- The part sits between a thyristor chip and the copper that feeds it. It carries current up and heat down, and keeps the copper's thermal movement off the silicon.
- Above: a silicon chip, 12 × 12 × 0.4 mm, with its solderable anode underneath. The chip's sides block 1,800 V and must stay free of solder.
- Below: 0.3 mm copper bonded to alumina, with a flat seat of 14 × 12 mm. Chip and seat share one centre.
- Current: 167 A rms.
- Heat: 150 W. The whole path from chip to baseplate may use 45 K.
- Expansion: silicon 3 ppm/K, copper 17 ppm/K. The module heats and cools often.
- Two in each module, 400,000 a year.

Molybdenum grows 5 ppm/K, close to silicon's 3. Over the 5.7 mm from centre to edge, a 100 K change moves it 1.1 µm against the chip; free copper would move 8 µm. Most of the mismatch is left to the lower solder joint, away from the silicon.

The plate is 11.4 mm square, so the chip overhangs it by 0.3 mm all round. Solder can then form its fillet under the chip instead of climbing the sides that block the voltage.

At 0.5 mm thick it costs 150 × 0.5 / (0.138 × 130) = 4.2 K of the 45 K available. Twice the thickness would cost twice that.

It is a flat blank with 0.5 mm corners, cut from rolled sheet, which suits 400,000 a year. Solder does not wet bare molybdenum well, so it is nickel plated.

The part in FreeCAD (millimetres):

```python
"""Anode spacer."""

import FreeCAD as App
import Part
from FreeCAD import Vector

LAND_R = 0.5
SPACER_W = 11.4
SPACER_T = 0.5

blank = Part.makeBox(SPACER_W, SPACER_W, SPACER_T, Vector(-SPACER_W / 2, -SPACER_W / 2, 0))

# the four upright corner edges
corners = [
    e for e in blank.Edges
    if e.BoundBox.ZLength > SPACER_T / 2
]
result = blank.makeFillet(LAND_R, corners)

Part.show(result)
```
